- Stiffens the lid of a toy's hand control, glued to its underside.
- x and y are measured from the control's middle, y toward the rear.
- The lid is 1 mm chipboard, y −31 to 32, with two 12.9 × 19.2 openings (x, y) at (±19.5, −7.5). It stands on side flaps at about x ±41.5.
- Switch bodies, 12.7 × 18.8, hang through the openings. Their snap wedges spread to 20.2 in y and must catch on the lid itself.
- Free area: the lid's creases begin at x ±40 and y −31; a battery guide begins at y 12.7.
- Each thumb pushes with up to 10 N.
- 50,000 a year.

Each thumb's 10 N acts 22 mm in from the side flaps: 220 N mm. At the openings the lid alone has 44 mm of 1 mm board left, a section modulus of 7.3 mm³, so it would see about 30 MPa. That is too much for chipboard.

A flat plate of 1.5 mm chipboard is enough of a cure, and a die cuts it in one stroke. Glued on, it makes 2.5 mm in all. Counting only the 20.4 mm of plate beside an opening, the modulus is 21 mm³ and the stress about 10 MPa.

The plate fills the free area: 79 × 42 mm, half a millimetre short of the creases and 1.2 mm short of the battery guide. Its own openings are 13.7 × 21.6 mm, larger than the lid's, so the snap wedges pass it and catch on the lid.

The model, in CadQuery:

```python
"""Lid doubler."""

import cadquery as cq

CHIPBOARD = 1.5  # thickness of the plate
CORNER_R = 2  # outer corners of the plate
DOUBLER_L, DOUBLER_W, DOUBLER_Y = 79, 42, -9.5
SWITCH_X, SWITCH_Y = 19.5, -7.5
CUT_L, CUT_W = 19.2, 12.9  # standard cut-out of a 21 x 15 rocker switch


def window(plane, w, h, *places, r=0.3):
    """Rectangular cut-outs through the board that lies on plane."""
    return (
        cq.Workplane(plane)
        .pushPoints(places)
        .rect(w, h)
        .extrude(2, both=True)
        .edges("|Z")
        .fillet(r)
    )


doubler = (
    cq.Workplane("XY")
    .center(0, DOUBLER_Y)
    .rect(DOUBLER_L, DOUBLER_W)
    .extrude(CHIPBOARD)
    .edges("|Z")
    .fillet(CORNER_R)
    .cut(window("XY", CUT_W + 0.8, CUT_L + 2.4, (-SWITCH_X, SWITCH_Y), (SWITCH_X, SWITCH_Y)))
)

result = doubler
```
